A service hatch on the robot's sloping tail, over the main switch and fuse, must keep out rain when shut. Its opening is 117 x 268 mm; a flat ledge 10 mm wide runs round inside the edge, and the shut hatch's underside lies 2 mm above it. On the hatch, an aluminium sheet of 115 x 266 mm and 2 mm thick, two hinges' nuts come to within 10.8 mm of the opening's upper edge and a single latch, in the middle of the hatch's width, to within 12 mm of the lower; the hatch is opened by hand in all weathers, and 30 seals are needed a year.

The seal must fill a 2 mm gap all round and recover each time the hatch opens. I use closed-cell EPDM foam 3 mm thick, squeezed by a third. A ring laser-cut in one piece has no joint to leak, and needs no tool.

It is 8 mm wide, on a 10 mm ledge. Its outer edge starts 1.5 mm in from the opening, which leaves the foam room to spread, and its inner edge stays 0.5 mm short of the ledge's.

That puts the inner edge 9.5 mm from the opening's edge, so it clears the hinge nuts by 1.3 mm and the latch by 2.5 mm.

The ring is 114 x 265 mm outside, with 3 mm corners, and is glued to the ledge so that it stays put when the hatch lifts.

With its single latch, the hatch will not keep rain out at its lower corners. Squeezed by a third, even soft foam of this kind presses with about 0.03 N/mm2, or 0.24 N on each mm of the seal. Taken as a beam held at its one latch, the lower half of the hatch would bend up by 3.5 mm at the corners, 133 mm away (0.24 x 133^4 / (8 x 70,000 x 38)), and the foam has only 1 mm of squeeze to give. So I have asked the hatch's designer for two such latches instead of one, 90 mm to each side of its middle and as far from its lower edge as the present one, and for an aluminium angle of 15 x 15 x 2 mm, 240 mm long, welded from side to side along the middle of its underside. Without the angle, the upper half would still bow by 2.6 mm between the hinges, 216 mm apart (5 x 0.24 x 216^4 / (384 x 70,000 x 38)). The angle bows by less than 0.2 mm under both long runs of foam (5 x 0.48 x 216^4 / (384 x 70,000 x 1,160)), the sheet beside it gives 0.3 mm (0.24 x 53^3 / (3 x 70,000 x 0.67)), and at least half the squeeze is left. The hatch must get the latches and the angle before the seal is made. The seal keeps its shape: it clears both latches by the same 2.5 mm, and the angle's ends by 4.5 mm.

The model, in CadQuery:

```python
"""Hatch seal, uncompressed. x runs down the slope, with the opening's upper edge at x = 43; y = 0 is the opening's middle; z = 0 lies on the ledge, and z points out to the hatch."""

import cadquery as cq

HATCH_SPAN = (43, 160)
HATCH_Y = 134
HATCH_LEDGE = 10
HATCH_SEAL = 3


def plate(grow, thickness):
    top, foot = HATCH_SPAN
    return (
        cq.Workplane("XY", origin=((top + foot) / 2, 0, 0))
        .rect(foot - top + 2 * grow, 2 * (HATCH_Y + grow))
        .extrude(thickness)
        .edges("|Z")
        .fillet(3)
    )


def hatch_ring(outside, inside, t):
    """A ring whose edges lie so far beyond the hatch's opening."""
    return plate(outside, t).cut(plate(inside, t))


result = hatch_ring(-1.5, 0.5 - HATCH_LEDGE, HATCH_SEAL)
```
